Close the top of an oil tank that is 840 × 250 mm outside. It has a welded rim, 24 mm wide, with a soft gasket on it. The rim has sixteen M8 threads, which go right through and open into the tank. From the tank's centre they are two rows of seven at y = ±113, from x = −408 to 408 in steps of 136, and one at each end, (±408, 0).

The lid carries three fittings. The return filter has a bowl 70 mm across that hangs through at (245, 25), and a flange with two M8 bolts 52 mm left and right of that. The filler-breather has a G3/4 stud and goes at (0, 45). The level switch has a G1/2 stud and goes at (0, −30).

There is no pressure inside, but the tank tilts to 30 degrees and gets shaken, and it must not leak. 40 a year.

The lid has to stay flat between bolts 136 mm apart so that it presses on the gasket everywhere, and it needs thread length for three fittings. Both point to plate: 8 mm of mild steel, laser-cut to the tank's own 840 × 250 mm outline.

At 8 mm the filter's M8 bolts get one diameter of thread, and the G3/4 and G1/2 studs more than four turns. No nuts or welded bosses are needed, so the top stays plain and nothing can fall into the oil. The pipe threads take sealing compound, as the tank tilts. So do the M8 threads of the filter's two bolts and the rim's sixteen: they open into the tank as well, and oil would creep up them and out under the bolt heads.

The filter's hole is 71 mm, which leaves 0.5 mm round the bowl. Its two tapped holes lie 16.5 mm from that edge, centre to edge. The sixteen rim holes are 9 mm for M8. The threads are drilled and tapped in a jig after cutting.

The part in FreeCAD (millimetres):

```python
"""Tank lid. The tank's centre lies at x = 0, y = 300; z runs up from the lid's underside."""

import FreeCAD as App
import Part
from FreeCAD import Vector

M8 = 8
G12 = 20.955
G34 = 26.441
TANK_X = 420
TANK_Y = (175, 425)
LID_T = 8
RIM_W = 24
LID_BOLTS = 7
FILTER_AT = (245, 325)
FILTER_BOWL = 70
FILTER_BOLTS = 104
BREATHER_AT = (0, 345)
LEVEL_AT = (0, 270)

SIDES = (-1, 1)


def drill(at, d):
    """A drill of diameter d through the lid."""
    return Part.makeCylinder(d / 2, LID_T + 2, Vector(*at, -1))


FILTER_BOLTS_AT = [(FILTER_AT[0] + side * FILTER_BOLTS / 2, FILTER_AT[1]) for side in SIDES]
LID_HOLES = [*[(at, M8) for at in FILTER_BOLTS_AT], (BREATHER_AT, G34), (LEVEL_AT, G12)]
TANK_L, TANK_W, TANK_MIDDLE = 2 * TANK_X, TANK_Y[1] - TANK_Y[0], sum(TANK_Y) / 2
LID_BOLTS_AT = [*[((TANK_L - RIM_W) * (k / (LID_BOLTS - 1) - 0.5), TANK_MIDDLE + side * (TANK_W - RIM_W) / 2) for side in SIDES for k in range(LID_BOLTS)],
                *[(side * (TANK_L - RIM_W) / 2, TANK_MIDDLE) for side in SIDES]]


def tank_lid_blank():
    blank = Part.makeBox(TANK_L, TANK_W, LID_T, Vector(-TANK_X, TANK_Y[0], 0))
    return blank.cut([drill(FILTER_AT, FILTER_BOWL + 1), *[drill(at, 9) for at in LID_BOLTS_AT]])


lid = tank_lid_blank().cut([drill(at, thread) for at, thread in LID_HOLES])

result = lid
Part.show(result)
```
